Two plastic half shells form the lower housing of a hand pipette, and four of these posts tie them together near the top edge. Screws come in from both faces, and each post has to receive one from either side.

Measured from the joint face between the shells:

- The rear shell has a hole 2.98 mm across and 5.1 mm deep, where the post stays.
- The front shell has a hole 3.2 mm across and 5.1 mm deep, which slips over it.
- The screws are stainless M1.6 × 6. Their heads seat 6.3 mm from the joint at the two outer posts, and 8.6 mm at the two inner ones.

The joint must close fully. Allow for one post taking the whole 50 N that a pipette tip may be pushed with. The housing is autoclaved at 121 °C, again and again, with the screws tight. With four in each pipette we need 40,000 a year.

Threads cut straight into the plastic would creep under tight screws at 121 °C, so the thread is in metal. Brass C360 turns and taps cleanly at M1.6 and does not gall on stainless screws. Nickel plating keeps it from tarnishing in steam.

The post is a 3 mm cylinder, 10 mm long. The two holes together are 10.2 mm deep, so the shells meet before the post can hold them apart. Its plain part is 0.02 mm tight in the rear shell and has 0.1 mm a side in the front one. Chamfers of 0.2 mm help it into both.

That squeeze of 0.02 mm can't hold a smooth post, because it relaxes in plastic at 121 °C: the post could then turn with a screw, or drop out when the shells are opened. So the half in the rear shell has a diamond knurl, 4 mm long, 3.15 mm across the crests and 2.85 mm across the roots. The program draws it as a plain band as wide as the crests. The post is set hot, knurl first, so that the plastic flows into the knurl and keeps the post from both turning and sliding out.

It goes in until 5 mm stands out of the joint face; the front shell has room for 5.1 mm. The knurl ends 0.5 mm below that face, and any plastic that wells up is trimmed flush, so that the joint still closes.

The thread goes right through, so one post serves all four places. At the outer posts each screw reaches 4.7 mm in, and the two tips stay 0.6 mm apart. At the inner posts each engages 2.4 mm, one and a half diameters.

Around the thread 0.7 mm of wall remains, and 0.6 mm at the roots of the knurl. If one post took all 50 N, it would see 50 N / 4.4 mm² = 11 MPa there.

CAD program (build123d, mm):

```python
"""Screw post, along z from its end in the front shell; the joint face is at z = 5."""

from build123d import *

SMALL_D = 1.6
SPACER_D = 3
SPACER_L = 10
KNURL_D = 3.15  # across the crests
KNURL = 5.5, 9.5  # from station, to station, in the rear shell


def spin(outline, mode=Mode.ADD, zero=0):
    """Revolves a closed outline of (station, diameter) corners about z."""
    return revolve(Face(Wire.make_polygon([(d / 2, 0, s - zero) for s, d in outline])), Axis.Z, mode=mode)


def chamfered(d, length, c=0.2):
    return [(0, d - 2 * c), (c, d), (length - c, d), (length, d - 2 * c)]


d = SPACER_D
length = SPACER_L
bore = SMALL_D
c = 0.2

with BuildPart() as bush:
    spin([(0, bore), *chamfered(d, length, c), (length, bore)])
    spin([(KNURL[0], d - 0.2), (KNURL[0], KNURL_D), (KNURL[1], KNURL_D), (KNURL[1], d - 0.2)])  # diamond knurl, drawn as a plain band; set hot

result = bush.part
```
